Fans draw outside air across a charger's electronics. A pad at the inlet and another at the outlet keep dust out, and are renewed when clogged.
- Each stands upright in a slot along the side wall. From the slot's mouth it is 96.5 mm deep to the back panel, 328 mm high and 10 mm thick.
- The pad's front edge ends level with the mouth, where a cover's gasket closes on it.
- Air crosses the thickness through four windows of 82.5 x 75 mm, at 160 m³/h. None may slip round the edges.
- It is changed by hand from the front. At one slot the door frame, 76 mm ahead of the mouth, stands in the way; at the other a lock does. The pad must move up to 16 mm sideways on its way out.
- Damp air, -40 to +60 °C.
- 4,000 a year, without spares.

Two things decide this part: it must seal at its edges with no frame of its own, and it must come out past an obstacle. Open-cell foam does both.

The pad is 97.5 mm deep, but at one slot the door frame stands only 76 mm ahead. A stiff filter would strike it with 21.5 mm still inside. Foam bends round it.

I make the pad 330 mm long for a 328 mm slot, so each end presses with 1 mm. It is also 1 mm deeper than the slot and presses on the back panel by that much, while its front edge stays level with the mouth for the gasket. The thickness is the slot's 10 mm.

Through the windows the air moves at 0.0444 / (4 x 0.0825 x 0.075) = 1.8 m/s.

A plain rectangle is die-cut from sheet in one stroke, which also keeps replacements cheap.

CAD program (CadQuery, mm):

```python
"""Filter pad, drawn flat about its middle: x runs from the slot's mouth to the back panel, y up the slot, z through the thickness."""

import cadquery as cq

SHEET = 1.5
BOX_D = 200
BACK_Y = BOX_D - SHEET
BAY_Y = 114
PARTITION_D = 12
PANEL_Y = BAY_Y - PARTITION_D
FILTER_W = BACK_Y - PANEL_Y
FILTER_L = 328
PAD_SQUEEZE = 1
PAD_L, PAD_W, PAD_T = FILTER_L + 2 * PAD_SQUEEZE, FILTER_W + PAD_SQUEEZE, 10  # it presses on the back panel and on the ends of its slot

pad = cq.Workplane("XY").box(PAD_W, PAD_L, PAD_T)

result = pad
```
